This part keeps a pair of 8 x 22 x 7 angular-contact bearings in the head of a ball-screw drive, pushing on their outer rings only. From the head's top face as zero, the bearings end 1 mm down in a 22 mm bore. Four M3 threads surround it at 14.5 mm radius. A spacer 11.5 mm across and a nut's 12 mm collar turn inside the part. The nut's spanner flats start 4 mm up and must stay reachable from the side. The screw pushes upward with 2,300 N at worst. Yearly need: 150.

To clamp the bearings surely, the cap must touch them before it touches the head. It has a 21.9 mm pilot, 1.7 mm long, over bearings only 1 mm down, so 0.7 mm stays open under the flange with bearings of full width. It needs that much: an angular-contact bearing of this size made for pairing may be 0.25 mm narrower than 7 mm, so a pair can end 0.5 mm lower, and with a pilot of 1.2 mm the flange would then land on the head with the bearings 0.3 mm loose. At 1.7 mm, 0.2 mm is left open over the narrowest pair for the errors of seat and pilot. The 18.5 mm bore keeps the contact on the outer ring and clears the turning collar by more than 3 mm all round.

The flange is 38 mm across and 3.2 mm thick. With the gap its top lies 3.9 mm above the head, just below the nut's flats. For the same reason the four M3 screws are countersunk. They share 2,300 N, or 575 N each, which is light work for M3.

It is a round part with small loads, so I turn it from 6061-T6 bar, drill and countersink it in a jig, and anodise it.

The model, in CadQuery:

```python
"""Bearing cap, drawn upside down: z = 0 is the flange's outer face, 3.9 mm above the head's top when fitted, and the pilot points to +z."""

import cadquery as cq

CLEAR = {3: 3.4, 4: 4.5, 5: 5.5, 6: 6.6}
SINK_M3 = 6.8  # countersink for ISO 10642
FRAME_H = 362
HEAD_T = 18
THRUST = (8, 22, 7)  # bearing 708
THRUST_SEAT = 15
THRUST_SHOULDER_D = 18.5
THRUST_CAP_D, THRUST_CAP_T, THRUST_CAP_BOLT_R, THRUST_CAP_GAP = 38, 3.2, 14.5, 0.7  # the gap lets the cap bear on the outer rings, even of a pair 0.5 under width
HEAD_TOP = FRAME_H + HEAD_T
THRUST_Z = HEAD_TOP - THRUST_SEAT
THRUST_TOP, THRUST_CAP_TOP = THRUST_Z + 2 * THRUST[2], HEAD_TOP + THRUST_CAP_GAP + THRUST_CAP_T
THRUST_CAP_L = THRUST_CAP_TOP - THRUST_TOP

# flange
cap = cq.Workplane("XY").circle(THRUST_CAP_D / 2).extrude(THRUST_CAP_T).edges("%CIRCLE").chamfer(0.3)

# pilot
cap = (
    cap.faces(">Z").workplane(origin=(0, 0, 0))
    .circle((THRUST[1] - 0.1) / 2).extrude(THRUST_CAP_L - THRUST_CAP_T)
    .faces(">Z").edges().chamfer(0.3)
)

# bore
cap = (
    cap.faces(">Z").workplane(origin=(0, 0, 0)).hole(THRUST_SHOULDER_D)
    .faces("<Z").edges(cq.selectors.RadiusNthSelector(0)).chamfer(0.3)
    .faces(">Z").edges(cq.selectors.RadiusNthSelector(0)).chamfer(0.2)
)

# screws
cap = (
    cap.faces("<Z").workplane(origin=(0, 0, 0))
    .polarArray(THRUST_CAP_BOLT_R, 0, 360, 4)
    .cskHole(CLEAR[3], SINK_M3, 90)
)

result = cap
```
